- Drives a positioning slide up and down from a stepping motor; it hangs from a coupling and has no lower bearing.
- Datum: lower tip, mm upward.
- Nut: bronze, M5 x 0.5, 8 long. It travels between 0.5 and 34.5.
- Coupling: mouth at 36, bore 5.00. Two M4 set screws at 40, 90° apart, press on the screw 2 from its axis.
- Motor shaft's end: at 44.15. Its length scatters by a few tenths, so the screw must be able to sit a little higher or lower.
- Below the nut it runs in a 6 mm hole that ends 1 below the tip.
- Load: 4 to 27 N upward, 370 N either way in a stall; torque 0.18 N m.
- Open to room air, greased yearly.
- 60 a year.

An open, lightly greased screw should not rust, so I take stainless 303, which also cuts cleanly. It is turned, supported while the thread is cut, and passivated.

The length is 44, which leaves 0.15 to the motor shaft. The thread runs to 35.5: past the nut's highest point at 34.5 and short of the coupling at 36. Above it the plain end is 4.99, a close fit in the 5.00 bore, so the screw runs true.

Two flats, 2 from the axis, take the M4 set screws and carry the torque. Each is 5 long for a 4 mm screw, which gives 0.5 either way for the scatter in shaft length.

In a stall the thread's core, about 4.4 across, sees 370 / 15.2 = 24 MPa, which is low for this steel. Both ends are chamfered 0.4; the lower one starts the nut.

CAD program (build123d, mm):

```python
"""Lead screw."""

from collections import namedtuple
from build123d import *

Thread = namedtuple("Thread", "d pitch core clear head key", defaults=(0, 0))
M3 = Thread(3, 0.5, 2.5, 3.4, 5.5, 2.5)
M4 = Thread(4, 0.7, 3.3, 4.5, 7, 2)
LEAD = Thread(5, 0.5, 4.5, 6)  # ISO fine thread M5 x 0.5, 6H/6g: 78 nm a step at 6400 steps a turn; locks itself
EDGE = 0.4
FLAT = 2
COUPLING_H = 89
GRUBS = [(-45, 4, M4), (-135, 4, M4), (-90, 11.5, M3._replace(key=1.5))]
SCREW_L, SCREW_THREAD, SCREW_TIP, JOURNAL_D, SCREW_FLAT_L = 44, 35.5, 53, 4.99, 5
ON = (Align.CENTER, Align.CENTER, Align.MIN)


def radial(angle, radius, height):
    return Rot(0, 0, angle) * Location((radius, 0, height), (0, 90, 0))


with BuildPart() as screw:
    Cylinder(JOURNAL_D / 2, SCREW_L, align=ON)
    Cylinder(LEAD.d / 2, SCREW_THREAD, align=ON)
    ends = screw.edges().filter_by(GeomType.CIRCLE).sort_by(Axis.Z)
    chamfer([ends[0], ends[-1]], EDGE)
    with Locations(*[radial(a, FLAT, COUPLING_H + h - SCREW_TIP) for a, h, _ in GRUBS[:2]]):
        Box(SCREW_FLAT_L, LEAD.d, LEAD.d, align=ON, mode=Mode.SUBTRACT)

result = screw.part
```
